The last reducer of a welding robot sits on the front of its hand, right behind the torch. Its flange and screws need protection from spatter.

Heights from the hand's front face, on the reducer's axis:
- Hand: 106 diameter
- Reducer flange: 95 diameter, 0 to 8, with twelve M3 clearance holes on an 84 circle. The hand has the matching threads
- Reducer nose: 74 diameter, up to 16.3
- Tool flange: 72 diameter, from 17 to 34, turning at up to 500°/s
- The reducer must seat on the hand, and nothing may hold it off
- Its case passes up to 56 N m into the hand
- The hand should get slimmer toward the torch, to enter corners
- Low mass at the wrist
- 100 a year

Twelve screws already hold the reducer, so the same screws hold this ring; there is no room for a second set. It is turned from 6061-T6 tube, drilled on the mill and painted on the outside only: on the face at 8 or under the screw heads, paint would creep and the screws would lose preload.

The ring rests on the reducer's flange at 8. A skirt, 95.2 inside and 106 outside, reaches down over the flange but stops 1 above the hand, so the clamping force goes through the reducer. Per screw the torque is 56 / 0.042 / 12 = 110 N, which friction under M3 preload holds.

The heads sit at 13, at the bottom of 6.5 holes 19 deep, out of the spatter. A 75 bore leaves 1.5 round the turning flange.

Outside, the ring tapers from 106 to 94 and ends at 32. At that end 1.75 of wall is left outside the screw holes, so it can hardly be slimmer.

CAD program (CadQuery, mm):

```python
"""Hand cap."""

import cadquery as cq

CLEAR = {3: 3.4, 4: 4.5, 5: 5.5, 6: 6.6, 8: 9, 10: 11, 12: 13.5, 16: 17.5}  # ISO 273, medium

WAVE6 = dict(name="Axis 6 reducer", flange=8, circle=84, count=12, screw=3)
HAND_D = 106
NOSE_CAP_L = 24
HAND_CAP = [(HAND_D - 1, 1), (HAND_D, 1.5), (HAND_D, 12), (94, NOSE_CAP_L + WAVE6["flange"]), (75, NOSE_CAP_L + WAVE6["flange"]), (75, WAVE6["flange"]), (95.2, WAVE6["flange"]), (95.2, 1)]


def turned(profile):
    """Revolves corners (diameter, z) about the Z axis."""
    return (
        cq.Workplane("XZ")
        .polyline([(d / 2, z) for d, z in profile])
        .close()
        .revolve(360, (0, 0, 0), (0, 1, 0))
    )


def make_hand_cap():
    return (
        turned(HAND_CAP)
        .faces(">Z")
        .workplane(origin=(0, 0, 0))
        .polarArray(WAVE6["circle"] / 2, 180 / WAVE6["count"], 360, WAVE6["count"])
        .cboreHole(CLEAR[WAVE6["screw"]], 6.5, 19)
    )


result = make_hand_cap()
```
